- Common return for six mains sockets: grips one plug pin in each and joins them to the supply. Total current 10 A.
- Datum: first pin's axis, on the supporting rib; x along the row, y back, z up.
- Six pins at 42.5 mm pitch, 4.0 to 4.8 mm thick, ending at z 3.5. Each grip must hold a 3.8 mm gauge with 2 N.
- Six insulating pockets, each 7.6 (x) by 13.6 (y) inside and 10.2 (x) outside, roof at z 9.8. Notches 7.2 wide, 0.5 high above the rib, run through them along x.
- Two wires arrive between the first two pockets, behind the row: 1.5 mm² and 0.5 mm², hooked and soldered by hand from opposite sides.
- Dry indoor use; 100,000 a year.

Six separate clips would need wires between them, so all six grow from one strip of 0.5 mm phosphor bronze, 223.5 mm long. A progressive die cuts and bends it.

The spine is 7 mm wide and fits the notches. Its 3.5 mm² carries 10 A at 2.9 A/mm².

Each clip has two 7 mm leaves that close to a 3.0 mm throat and then flare. I estimate 6.6 N a leaf on the gauge; at a friction of 0.2 that holds 2 x 6.6 x 0.2 = 2.6 N. A greasy pin could fall below 2 N, so this needs a test.

For the wires, a flag 8 mm wide stands up behind the spine, 14 mm from the first pin and clear of both pockets. It has two 2 mm eyes, 3.8 mm apart, with open room on both faces.

The leaves stick out sideways in the flat blank, so much of the strip is scrap. Laying the bar aslant lets neighbours interlock.

CAD program (CadQuery, mm):

```python
"""Neutral bar."""

import math

import cadquery as cq

OUTLETS = 6
PITCH = 42.5
ROW_LENGTH = (OUTLETS - 1) * PITCH
CLIP_T = 0.5
CLIP_R = 1
CLIP_W = 7
SPINE_W = 7
SPINE_END = 5.5
FOOT, LEAF = 5, [(41, 2.3), (90, 8.3), (-86, 1.7)]  # root, heel and flare: each turn, and the run after it
EYE_D, FLAG_X, FLAG_W, FLAG_H, FLAG_EYES = 2, 14, 8, 7.5, [(-1.9, 5), (1.9, 5)]


def strip(corners, width):
    """A bent strip, CLIP_T thick, around a middle line in YZ with rounded corners."""
    middle_r = CLIP_R + CLIP_T / 2
    path = []
    for line in (corners, corners[::-1]):  # out along one side, back along the other
        runs = [(b - a).normalized() for a, b in zip(line, line[1:])]
        normals = [cq.Vector(-run.y, run.x) for run in runs]
        path.append([line[0] + normals[0] * (CLIP_T / 2)])
        for corner, before, after in zip(line[1:], normals, normals[1:]):
            side = math.copysign(1, before.cross(after).z)
            middle = (before + after).normalized()
            centre = corner + middle * (side * middle_r / middle.dot(before))
            radius = middle_r - side * CLIP_T / 2
            path.append([centre - n * (side * radius) for n in (before, middle, after)])
        path.append([line[-1] + normals[-1] * (CLIP_T / 2)])

    start = path[-1][0]
    outline = cq.Workplane("YZ").moveTo(start.x, start.y)
    for point, *arc in path[:-1]:
        outline = outline.lineTo(point.x, point.y)
        if arc:
            outline = outline.threePointArc(*arc)
    return outline.close().extrude(width / 2, both=True)


def clip():
    # Two leaves on a wide, springy foot; the 3 mm throat presses on pins of 4.0 to 4.8 mm with 8 to 15 N
    heading = 0
    corners = [cq.Vector(FOOT, CLIP_T / 2)]
    for turn, run in LEAF:
        heading += turn
        angle = math.radians(heading)
        corners.append(corners[-1] + cq.Vector(run * math.cos(angle), run * math.sin(angle)))
    return strip([cq.Vector(-p.x, p.y) for p in reversed(corners)] + corners, CLIP_W)


leaves = clip()
bar = (
    cq.Workplane("XY")
    .box(ROW_LENGTH + 2 * SPINE_END, SPINE_W, CLIP_T, centered=(True, True, False))
    .translate((ROW_LENGTH / 2, 0, 0))
)
for i in range(OUTLETS):
    bar = bar.union(leaves.translate((i * PITCH, 0, 0)))

# an upright flag, with room on both sides to hook the wires
flag = strip(
    [
        cq.Vector(0, CLIP_T / 2),
        cq.Vector(FOOT + CLIP_T, CLIP_T / 2),
        cq.Vector(FOOT + CLIP_T, FLAG_H),
    ],
    FLAG_W,
).translate((FLAG_X, 0, 0))
eyes = (
    cq.Workplane("XZ", origin=(FLAG_X, FOOT, 0))
    .pushPoints(FLAG_EYES)
    .circle(EYE_D / 2)
    .extrude(FOOT / 2, both=True)
)

result = bar.union(flag).cut(eyes)
```
